Low cover for the side of a warehouse robot, below the main side panel. It keeps feet and dust away from the drive wheel. The same cover must fit both sides: 600 a year.

From the floor (z), the robot's long centre line (x) and its middle (y):
- Side panel above: inner face x = 257, lower edge z = 58. The skirt must tuck behind it.
- Fixing: two M4 threads in steel faces at x = 254, y = ±290, z = 51.
- End skirts meet it at y = ±317, with a 0.6 mm seam.
- Wheel and its screw reach x = 248.
- At least 20 mm of ground clearance; the skirt itself may not pass the panel's outer face at x = 260.
- Shoes and trolley wheels hit it. No steel mould tools.

Its ends and fixings are symmetrical about the middle, so one forming tool serves both sides. I vacuum-form it from ABS, 2.8 mm thick, which fills the space between the steel faces at 254 mm and the panel at 257 mm with 0.2 mm to spare.

The skirt runs from 25 mm above the floor to 68 mm, so 10 mm of it is behind the panel and no gap shows. Its lower edge turns in over a radius of about 8 mm. That stiffens the edge and lets a shoe slide off.

Between the screws, 580 mm apart, a flat strip would be floppy. A field 380 mm long and 22 mm high swells out by 3 mm with 45 degree sides and stiffens it, and still stays inside 260 mm. The screw holes are 6.5 mm for steel sleeves, which take the clamping force off the ABS.

The part in CadQuery (millimetres):

```python
"""Side skirt."""

import math
import cadquery as cq

WIDTH, LENGTH = 520, 800
CORNER_R, END_R = 70, 1500  # the ends are bowed
CORNER_X = WIDTH / 2 - CORNER_R
END_CENTRE = LENGTH / 2 - END_R
CORNER_Y = END_CENTRE + math.sqrt((END_R - CORNER_R) ** 2 - CORNER_X ** 2)
WALL, SEAM = 3, 0.6  # formed covers, and the gap between two of them
GLUE = 0.2
SKIRT_Z, SKIRT_TOP, SKIRT_R, SKIRT_LIP = 25, 68, 8, 9
SKIRT_SCREW_Y, SKIRT_SCREW_Z = 290, 51
SWELL_L, SWELL_H, SWELL_Z, SWELL_RISE = 380, 22, 46, 3  # the side skirt swells out beside the drive wheel
LIMITER_HOLE = 6.5
SKIRT_L = 2 * CORNER_Y - SEAM


def side_skirt_body(wall):
    side, bottom = WIDTH / 2 - WALL - wall, SKIRT_Z + wall
    spread = 1 - (wall - GLUE) * math.tan(math.pi / 8)
    body = (
        cq.Workplane("XY", origin=(0, 0, bottom))
        .box(side, SKIRT_L, SKIRT_TOP - bottom, centered=(False, True, False))
        .faces(">X").edges("<Z").fillet(SKIRT_R - wall)
    )
    swell = (
        cq.Workplane("YZ", origin=(side - 1, 0, SWELL_Z))
        .rect(SWELL_L + 2 * spread, SWELL_H + 2 * spread)
        .extrude(SWELL_RISE + 1, taper=45)
    )
    return body.union(swell)


inside = cq.Workplane("XY").box(
    WIDTH / 2 - SKIRT_LIP, 2 * CORNER_Y, SKIRT_TOP, centered=(False, True, False)
)
screw_holes = (
    cq.Workplane("YZ")
    .pushPoints([(-SKIRT_SCREW_Y, SKIRT_SCREW_Z), (SKIRT_SCREW_Y, SKIRT_SCREW_Z)])
    .circle(LIMITER_HOLE / 2)
    .extrude(WIDTH)
)

result = (
    side_skirt_body(GLUE)
    .cut(side_skirt_body(WALL))
    .cut(inside)
    .cut(screw_holes)
)
```
